- Keeps a spring-loaded handle closed in a tool pouch; a squeeze on the handle must free it. 30,000 a year, one per tool.
- Datum: the axis of two 2 mm holes, one in each side wall of the frame. The walls are 22.8 mm apart outside and 19 mm inside.
- Between the walls, connectors up to 13 mm across pass the holes.
- The handle's back, 21.6 mm wide, has a rounded groove across it, 0.9 mm in radius. The groove's centreline is an arc of 13.2 mm radius, with its crown 38.15 mm from the hole axis.
- The handle lifts against the latch with less than 10 N.
- Freed, it swings over the handle's end and hangs below the frame while the tool works.
- Fitted last, to a plated frame. Rain and sweat.

A single bent wire can be hinge, arms and loop at once. I use 1.5 mm stainless spring wire, which needs no coating and springs back after its legs are spread over the frame.

The loop is a half circle of 13.2 mm radius on two straight legs, 38 mm high to the wire's centre. It lies in the handle's groove with 0.15 mm of radius to spare. The legs are 24.9 mm apart inside, about 1 mm clear of each frame wall, so they swing past without scraping the plating.

At the bottom the wire turns inward through 2.25 mm radii. The ends stop 14 mm apart: they reach 2.5 mm beyond each wall's inner face, so they cannot slip out by themselves, and still clear a 13 mm connector. No rivet or separate hinge pin is needed.

The model, in CadQuery:

```python
"""Latch."""

import cadquery as cq

LATCH_WIRE = 1.5
LATCH_HALF = 13.2
LATCH_H = 38
LATCH_BEND = 2.25
LATCH_END = 7  # half the gap between its ends


path = (
    cq.Workplane("YZ")
    .moveTo(LATCH_END, 0)
    .lineTo(LATCH_HALF - LATCH_BEND, 0)
    .tangentArcPoint((LATCH_HALF, LATCH_BEND), relative=False)
    .lineTo(LATCH_HALF, LATCH_H - LATCH_HALF)
    .threePointArc((0, LATCH_H), (-LATCH_HALF, LATCH_H - LATCH_HALF))
    .lineTo(-LATCH_HALF, LATCH_BEND)
    .tangentArcPoint((-LATCH_HALF + LATCH_BEND, 0), relative=False)
    .lineTo(-LATCH_END, 0)
)

result = cq.Workplane("XZ", origin=(0, LATCH_END, 0)).circle(LATCH_WIRE / 2).sweep(path)
```
